Between a drone's seed hopper and its spinning spreader, this housing holds a cell wheel, 141 mm across and 72 mm long, that meters 5 mm pellets with a 35° angle of repose. From the wheel's centre, z up and y to the rear, in mm: the hopper's throat ends at z 84, open 116 × 70, with 4.5 mm holes at x ±45, y ±63.5. A 32 mm motor, 44 long, stands on the centreline from z −137; its plate has holes at y ±26. On the front, y −70, sit a gear motor's plate (holes at x ±30) and a control box (x ±30, z 72.5). The gear motor's 19 mm coupling passes through this face on the wheel's axis, and the 32 mm motor's lead leaves through it by a 14 mm grommet at x −56, z 6. A bearing wall is held at y −44 (x, z: 50, 10; −50, 22; 0, 52), and a removable cover at y 70 (x ±50, z 61). A rubber wiper strikes off the pockets. Peak wheel torque is 4 N m; outdoors; 30 a year.

So many mountings on one hollow body, at 30 a year, call for printing; ASA suits the outdoors. It prints on its front face, which keeps the chamber round.

The chamber is 142.4 mm across, 0.7 mm clear of the wheel, with walls of 2.8 mm. Below, it runs out into a neck 72 mm square. The spreader's motor stands inside this neck, in a 37 mm pod, so the pellets fall past it on both sides through gaps of 14.7 mm, nearly three pellets wide. The pod's roof slopes at 44°, steeper than the pellets' 35°, so none rest on it. A web holds the pod and carries a duct for the motor's lead. Between duct and pod, a flat top would leave a ledge on each side of the web, 6.5 mm wide and about 10 mm long, and a few pellets would stay there. So slopes of 44° lie there too, and meet in a ridge over the web, 9.2 mm above their lower edges.

A relief behind the wiper lets its lip give way. The throat and the removable cover screw into M4 metal inserts, which outlast plastic threads; the screws of bearing wall, wiper, control box and spreader motor tap into the plastic.

The model, in build123d:

```python
"""Meter housing; z is measured from the hopper's pivot, 406 above the wheel's centre."""

from math import cos, radians, sin, tan
from build123d import *

CLEAR = {2.5: 2.9, 3: 3.4, 4: 4.5, 5: 5.5, 6: 6.6}  # ISO 273 clearance holes
PILOT = 2.3
INSERT_D, INSERT_L = 5, 8  # M4 heat-set insert
SIDES = (1, -1)
CORNERS = [(1, 1), (-1, 1), (-1, -1), (1, -1)]
THROAT_END = -322
THROAT_X = 58
THROAT_Y = 35
METER_SCREWS = [(a * 45, b * 63.5) for a, b in CORNERS]
METER_Z, DRUM_R, DRUM_HALF, METER_WALL, METER_TOP_HALF, NECK_HALF, NECK_END = -406, 74, 70, 2.8, 61, 36, -531
CHAMBER_R = DRUM_R - METER_WALL
WALL_POSTS = [(50, 10), (-50, 22), (0, 52)]
WALL_POST_Y = -44
COVER_SCREWS = [(50, 61), (-50, 61)]
NEMA_17 = 31
MOTOR_PLATE_SCREWS, GEARMOTOR_SCREWS = [(30, 0), (-30, 0)], [(a * NEMA_17 / 2, b * NEMA_17 / 2) for a, b in CORNERS]
WIPER_LEAN = 35
WIPER_HELD = 18
WIPER_SCREWS = [(12, 20), (12, -20)]
BOX_Z = -354.5
BOX_SCREWS = [(30, 21), (-30, 21)]
PLUG_WAY, WALL_LEAD = 14, (-56, 6)  # width of the way for the spreader motor's plug, and its hole in the front: x, and z from the wheel's centre
POD_END = -543
SPIN_MOTOR_D = 32
SPIN_MOTOR_L = 44
SPIN_PLATE_Y = 26


def polar(r, angle):
    return r * cos(radians(angle)), r * sin(radians(angle))


def rod(a, b, d, mode=Mode.ADD):
    """A cylinder from a to b, in the part being built."""
    a, b = Vector(a), Vector(b)
    with Locations(Plane((a + b) / 2, z_dir=b - a)):
        Cylinder(d / 2, (b - a).length, mode=mode)


def bore(a, b, d):
    rod(a, b, d, Mode.SUBTRACT)


def block(xs, ys, zs, mode=Mode.ADD):
    with Locations(tuple(sum(span) / 2 for span in (xs, ys, zs))):
        Box(*(abs(b - a) for a, b in (xs, ys, zs)), mode=mode)


def holes(points, d):
    """Round holes in the sketch being built."""
    with Locations(*points):
        Circle(d / 2, mode=Mode.SUBTRACT)


def outline(points, radius=0):
    """A polygon that faces up, with rounded corners."""
    area = sum(a[0] * b[1] - a[1] * b[0] for a, b in zip(points, [*points[1:], points[0]]))
    with BuildSketch() as sketch:
        Polygon(*(points if area > 0 else points[::-1]), align=None)
        if radius:
            fillet(sketch.vertices(), radius)
    return sketch.sketch


def turned(points, axis=Axis.Z):
    """Revolves a profile of (radius, place along the axis)."""
    revolve(Plane.XZ * outline(points if axis == Axis.Z else [p[::-1] for p in points]), axis)


def meter_form(wall):
    """The meter's outside, or with a wall the room inside it: a drum that runs out into a square neck."""
    neck, half, end = NECK_HALF - wall, DRUM_HALF - wall, NECK_END - wall
    with BuildPart() as form:
        with BuildSketch(Plane.XZ) as front:
            with Locations((0, METER_Z)):
                Circle(DRUM_R - wall)
                Rectangle(2 * neck, METER_Z - end, align=(Align.CENTER, Align.MAX))
                if not wall:
                    Rectangle(2 * METER_TOP_HALF, THROAT_END - METER_Z, align=(Align.CENTER, Align.MIN))
            fillet([v for v in front.vertices() if 20 < abs(v.Y - METER_Z) < DRUM_R], 40 + wall)
        extrude(amount=DRUM_HALF + 5, both=True)
        with BuildSketch(Plane.YZ) as side:
            add(outline([(-half, -300), (-half, -432 + wall / 4), (-neck, -505 + wall / 4), (-neck, -540), (neck, -540), (neck, -516 + wall / 2),
                         (half, -484 + wall / 2), (half, -300)]))
            fillet(side.vertices().filter_by_position(Axis.Y, -520, -500), 25 + wall)
        extrude(amount=DRUM_R + 5, both=True, mode=Mode.INTERSECT)
    return form.part


WIPER = Pos(THROAT_X, 0, THROAT_END) * Rot(0, WIPER_LEAN - 90, 0) * Rot(0, 0, 180) * Pos(2, 0, 0)  # x down the throat's wall
WIPER_RUN = 30

roof, duct = POD_END + SPIN_MOTOR_L + 2, Plane((0, -29, -505), (1, 0, 0), (0, *polar(1, 115)))
with BuildPart() as part:
    add(meter_form(0))
    add(meter_form(METER_WALL), mode=Mode.SUBTRACT)
    # The spreader motor's roofed pod and its web part the neck into two outlets
    turned([(0, POD_END), (18.5, POD_END), (18.5, roof), (0, roof + 18)])
    with BuildPart(mode=Mode.PRIVATE) as web:
        extrude(Plane.XZ * outline([(-3, POD_END), (3, POD_END), (3, roof + 2), (0, roof + 7), (-3, roof + 2)]), DRUM_HALF, both=True)
        with BuildSketch(duct):
            RectangleRounded(PLUG_WAY + 4, 11, 3)
        extrude(amount=28)
        block((-6, 6), (-NECK_HALF, 0), (POD_END, roof))
        half = PLUG_WAY / 2 + 2.5
        gable = [(-half, roof - 18), (half, roof - 18), (half, roof + 0.5), (0, roof + 9.7), (-half, roof + 0.5)]
        extrude(Plane.XZ * outline(gable), NECK_HALF)  # over the plug's way; its slopes shed the pellets between duct and pod
        add(meter_form(METER_WALL / 2), mode=Mode.INTERSECT)
    add(web.part)
    block((-6, 6), (-SPIN_PLATE_Y - 5.5, SPIN_PLATE_Y + 5.5), (POD_END, NECK_END))
    bore((0, 0, POD_END), (0, 0, roof - 1.5), SPIN_MOTOR_D + 0.8)
    # Its lead rides up a groove as the motor goes in, and its plug passes the duct
    block((-3.5, 3.5), (-23, 0), (POD_END, roof - 1.5), Mode.SUBTRACT)
    block((-PLUG_WAY / 2, PLUG_WAY / 2), (-32.5, 0), (roof - 16, roof - 1.5), Mode.SUBTRACT)
    with BuildSketch(duct):
        Rectangle(PLUG_WAY, 7)
    extrude(amount=28, mode=Mode.SUBTRACT)
    bore((0, 0, METER_Z), (0, DRUM_HALF, METER_Z), 2 * CHAMBER_R)
    low = THROAT_X - WIPER_RUN * tan(radians(WIPER_LEAN))
    throat = [(THROAT_X, THROAT_END), (-THROAT_X, THROAT_END), (-low, THROAT_END - WIPER_RUN), (low, THROAT_END - WIPER_RUN)]
    extrude(Plane.XZ * outline(throat), THROAT_Y, both=True, mode=Mode.SUBTRACT)
    relief = [(WIPER_HELD, 1), (WIPER_HELD, -8), (36, -26), (36, 1)]  # room for the wiper's lip to give way
    extrude(WIPER * (Plane.XZ * outline(relief)), THROAT_Y, both=True, mode=Mode.SUBTRACT)
    with BuildSketch(Plane.XZ.offset(THROAT_Y + 2.5), Plane.XZ.offset(-THROAT_Y - 22.5)):  # pockets under the throat
        with Locations((0, THROAT_END)):
            Rectangle(2 * THROAT_X - 4, 36, align=(Align.CENTER, Align.MAX))
        holes([(0, METER_Z)], 2 * DRUM_R)
    extrude(amount=20, mode=Mode.SUBTRACT)
    for x, z in WALL_POSTS:
        rod((x, 1 - DRUM_HALF, METER_Z + z), (x, WALL_POST_Y, METER_Z + z), 8)
        bore((x, WALL_POST_Y, METER_Z + z), (x, WALL_POST_Y - 10, METER_Z + z), PILOT)
    for (x, z), d in [((0, 0), 24), (WALL_LEAD, PLUG_WAY), *[(p, CLEAR[3]) for p in MOTOR_PLATE_SCREWS + GEARMOTOR_SCREWS]]:
        bore((x, -DRUM_HALF, METER_Z + z), (x, METER_WALL - DRUM_HALF, METER_Z + z), d)
    for x, z in BOX_SCREWS:
        bore((x, -DRUM_HALF, BOX_Z + z), (x, 9 - DRUM_HALF, BOX_Z + z), PILOT)
    for x, z in COVER_SCREWS:
        bore((x, DRUM_HALF, METER_Z + z), (x, DRUM_HALF - INSERT_L - 1.5, METER_Z + z), INSERT_D)
    for x, y in METER_SCREWS:
        bore((x, y, THROAT_END), (x, y, THROAT_END - INSERT_L - 1.5), INSERT_D)
    for x, y in WIPER_SCREWS:
        bore((WIPER * Pos(x, y, 1)).position, (WIPER * Pos(x, y, -9)).position, PILOT)
    for s in SIDES:
        bore((0, s * SPIN_PLATE_Y, POD_END), (0, s * SPIN_PLATE_Y, POD_END + 9), PILOT)

result = part.part
```
